- Fixed bar beside a rope drum that stops a slack turn from jumping out of its groove.
- Datum: the drum's axis; z = 0 midway between its flanges.
- Rope: 3 mm, its outside at radius 66.5 mm on the drum, in a groove 1.3 mm deep from z −22 to 22.
- Drum flanges: radius 73 mm, inner faces at z ±28.
- Drive plate: face at z −108, with countersunk holes for M6 screws at radius 80.3 mm, at 135°, 225° and 315°. Nothing supports the other end.
- The housing's corners leave room out to radius 99 mm.
- Allow 30 N from a springy slack turn, anywhere along the groove.
- The rope may rub. Dry, closed room.
- 900 a year.

The gap to the rope must stay under the groove's 1.3 mm even when a turn pushes. From a screw at radius 80.3 mm, a body 26 mm across leaves 80.3 − 13 − 66.5 = 0.8 mm.

That body is 52 mm long, so it fits between the flanges with 2 mm at each end and covers the whole groove. It has to pass one flange on its way to the plate, so the rest is a 12 mm shank, 1.3 mm clear of the flange's rim. With 30 N at the far end the shank bends about 0.3 mm; the gap grows to 1.1 mm and still holds the rope.

One turned piece of 6061, with an M6 thread 17 mm deep in its foot, needs a single screw. Hard anodising lets the rope rub without cutting in.

CAD program (build123d, mm):

```python
"""Drum keeper. Lies closer over the wraps than their groove is deep, so that a slack turn can't leave it.
Drawn on its own axis, which stands 80.3 from the drum's; z is the drum's."""

from functools import cache
from build123d import *

PITCH = {3: 0.5, 4: 0.7, 5: 0.8, 6: 1, 8: 1.25, 10: 1.5, 12: 1.75, 16: 2}
CORE = {3: 2.5, 4: 3.3, 5: 4.2, 6: 5, 8: 6.8, 10: 8.5, 12: 10.2, 16: 14}
BODY_L = 216
DRUM_KEEPER = (26, 52)
DRUM_KEEPER_SHANK = 12
DOWN = (0, 0, -1)
HIGH = (Align.CENTER, Align.CENTER, Align.MAX)


def facing(point, way):
    """A place on a face whose outward normal is way: holes and screws run against it."""
    return Location(Plane(origin=point, z_dir=way))


def outline(corners, plane=Plane.XY):
    """A polygon; a third number rounds that corner."""
    with BuildSketch() as shape:
        Polygon(*[c[:2] for c in corners], align=None)
        for c in corners:
            if len(c) > 2 and c[2]:
                fillet(shape.vertices().sort_by_distance((*c[:2], 0))[0], c[2])
    face = shape.sketch.face()
    return plane * (face if face.normal_at().Z > 0 else -face)


def section(corners, rounds=()):
    """Half the section of a turned piece, as (radius, z); a third number chamfers that corner. rounds: (radius, z, fillet)."""
    points = []
    for before, corner, after in zip([corners[-1], *corners], corners, [*corners[1:], corners[0]]):
        here = Vector(*corner[:2])
        points += [here + (Vector(*p[:2]) - here).normalized() * corner[2] for p in (before, after)] if len(corner) > 2 else [here]
    return outline([next((c for c in rounds if (p - Vector(*c[:2])).length < 1e-6), (p.X, p.Y)) for p in points], Plane.XZ)


@cache
def tapped(d, depth):
    """A blind thread, with the tap drill three pitches deeper."""
    with BuildPart() as hole:
        Cylinder(d / 2, depth, align=HIGH)
        Cylinder(CORE[d] / 2, depth + 3 * PITCH[d], align=HIGH)
    return hole.part


def holes(places, tool):
    """Cuts one hole at each place into the part being built."""
    with Locations(*places):
        add(tool, mode=Mode.SUBTRACT)


r, shank, half, foot = DRUM_KEEPER[0] / 2, DRUM_KEEPER_SHANK / 2, DRUM_KEEPER[1] / 2, -BODY_L / 2
with BuildPart() as keeper:
    revolve(section([(0, foot), (shank, foot, 0.3), (shank, -half), (r, -half, 1), (r, half, 1), (0, half)]), Axis.Z)
    holes([facing((0, 0, foot), DOWN)], tapped(6, 17))

result = keeper.part
```
